This part is the upright body of a robot arm's base. It stands on a foot plate and carries a lid from which the shoulder drive hangs. Heights are from its lower face.

- Foot below, lid at 202 mm. Each is held by four M4 screws, 61 mm from the axis, one at the middle of each side.
- The lid is 133 mm square; stay within it.
- Inside: a drive of 79 mm diameter, hanging 94 mm below the lid, and a circuit board of 104 × 100 mm.
- Rear: connector opening 36 wide × 65 high, centred at 153, with M4 at ±16 and ±41.5; an M4 earth point at 78, 30 off centre.
- Front: cable opening 46 × 24 at 160, with M4 at ±29; service opening 104 wide × 108 high at 68, with M4 at ±40 and ±60.
- Overhanging moment 40 N m.
- Indoor use; four a year.

Four columns a year do not justify a casting, and a box of plates would add joints. Square aluminium tube already has the shape: I saw it, face the ends to 202 mm, then mill two sides and paint it.

The tube is 130 mm square with an 8 mm wall. That leaves 114 mm inside, enough for the 79 mm drive and the board. The wall also takes every screw directly: M4 threads 10 mm deep stand in the middle of its end faces, and the side threads get a full 8 mm.

Strength is no issue. At the service opening, the weakest section, 40 N m gives about 0.6 MPa. The opening starts 14 mm above the lower face, so it clears the foot screw's drilled hole, which ends at 11.4 mm. All openings have 5 mm corners, which an ordinary end mill leaves.

The part in OpenSCAD (millimetres):

```openscad
// Base column. z = 0 is the underside of the foot plate, 12 mm below the column's lower face.

$fn = 96;
eps = 0.01;

PITCH = 0.7;  // M4
TAP_DRILL = 3.3;

FOOT = [176, 140, 12];
COLUMN = 130;
COLUMN_WALL = 8;
COLUMN_R = 10;
COLUMN_TOP = 214;
SOCKET_Z = 165;
SOCKET_CUT = [36, 65];
SOCKET_PITCH = [32, 83];
GLAND_Z = 172;
GLAND_CUT = [46, 24];
GLAND_PITCH = 58;
HATCH = [104, 108];  // the service panel comes out with the board on it
HATCH_Z = 80;
HATCH_R = 5;
EARTH_SEAT = [30, 90];  // on a face that is masked from the paint
PANEL_SCREWS = [40, 60];

module rounded(size, r) {
    offset(r = r) square([size[0] - 2 * r, size[1] - 2 * r], center = true);
}

module corners(a, b) {
    for (x = [-a, a], y = [-b, b]) translate([x, y]) children();
}

// A blind thread down from z = 0, with the tap drill two pitches deeper.
module tapped(m, depth) {
    translate([0, 0, -depth]) cylinder(d = m, h = depth + eps);
    translate([0, 0, -depth - 2 * PITCH]) cylinder(d = TAP_DRILL, h = depth + 2 * PITCH + eps);
}

module wall_screws() {
    for (a = [0:90:270]) rotate([0, 0, a])
        translate([(COLUMN - COLUMN_WALL) / 2, 0, 0]) tapped(4, 10);
}

// Cuts a y-z outline through the wall that starts at x.
module through_wall(x) {
    translate([x - eps, 0, 0]) rotate([90, 0, 90])
        linear_extrude(COLUMN_WALL + 2 * eps) children();
}

module column() {
    difference() {
        translate([0, 0, FOOT[2]]) linear_extrude(COLUMN_TOP - FOOT[2]) difference() {
            rounded([COLUMN, COLUMN], COLUMN_R);
            rounded([COLUMN - 2 * COLUMN_WALL, COLUMN - 2 * COLUMN_WALL], COLUMN_R - COLUMN_WALL);
        }

        // foot and lid screws
        translate([0, 0, FOOT[2]]) mirror([0, 0, 1]) wall_screws();
        translate([0, 0, COLUMN_TOP]) wall_screws();

        // socket and earth
        through_wall(-COLUMN / 2) {
            translate([0, SOCKET_Z]) {
                rounded(SOCKET_CUT, HATCH_R);
                corners(SOCKET_PITCH[0] / 2, SOCKET_PITCH[1] / 2) circle(d = 4);
            }
            translate(EARTH_SEAT) circle(d = 4);
        }

        // gland and service hatch
        through_wall(COLUMN / 2 - COLUMN_WALL) {
            translate([0, GLAND_Z]) {
                rounded(GLAND_CUT, HATCH_R);
                for (y = [-1, 1] * GLAND_PITCH / 2) translate([y, 0]) circle(d = 4);
            }
            translate([0, HATCH_Z]) {
                rounded(HATCH, HATCH_R);
                corners(PANEL_SCREWS[0], PANEL_SCREWS[1]) circle(d = 4);
            }
        }
    }
}

column();
```
